Tubes and leads from two decks of a spacecraft meet at a bracket behind a small door, where a fitter joins and tests them.

The bracket lies parallel to the decks on two 20 mm posts with M8 threads, 350 mm apart; the middle between them is the datum. It carries six tube unions, M12x1.5 with 17 mm hexagons, and three connectors, M16x1.5 with 19 mm hexagons. All stand upright and are reached from both ends.

The door is 200 mm outward of the datum. Its opening is about 390 mm wide and 150 mm high, centred on the bracket. Every fitting must take a spanner from there, without moving another. Loads are the tightening of fittings and launch vibration. Four a year.

Everything follows from the fitter's reach. In a single row no fitting stands behind another, so all nine can be turned from the door.

The spacing is 35 mm. Two M16 hexagons measure 22 mm across their corners, which leaves 13 mm between them for a spanner. Nine fittings then span 280 mm, and the post screws lie one more pitch out at either end. The plate is 390 × 50 mm, and all nine fittings lie within the opening's width.

It is cut by laser from 8 mm aluminium 5052. The fittings screw straight into tapped holes, so nobody has to hold a nut on the far side; 8 mm gives more than five turns of a 1.5 mm thread. Two 9 mm holes take the post screws, and the corners are rounded to 10 mm to spare hands and cables.

The model, in build123d:

```python
"""Junction plate. Every tube and lead that comes through the tank deck ends here, 200 behind an access door: it is joined and leak-tested once that deck is in."""

from build123d import *

JUNCTION = (50, 390, 8)
JUNCTION_POSTS = 175
JUNCTION_PITCH = 35
JUNCTION_WAYS = (12,) * 6 + (16,) * 3
CLEAR = {3: 3.4, 4: 4.5, 5: 5.5, 6: 6.6, 8: 9, 12: 13.5}


def pair(x=0, y=0, z=0):
    return [Pos(x, y, z), Pos(-x, -y, z)]


def spots(places, d):
    """Holes in the open sketch."""
    with Locations(*[(p.position.X, p.position.Y) for p in places]):
        Circle(d / 2, mode=Mode.SUBTRACT)


JUNCTION_SCREWS = pair(y=JUNCTION_POSTS)
JUNCTION_HOLES = [Pos(0, JUNCTION_PITCH * (k - (len(JUNCTION_WAYS) - 1) / 2), JUNCTION[2]) for k in range(len(JUNCTION_WAYS))]

with BuildPart() as plate:
    with BuildSketch():
        RectangleRounded(*JUNCTION[:2], 10)
        spots(JUNCTION_SCREWS, CLEAR[8])
        for at, m in zip(JUNCTION_HOLES, JUNCTION_WAYS):
            spots([at], m)
    extrude(amount=JUNCTION[2])

result = plate.part
```
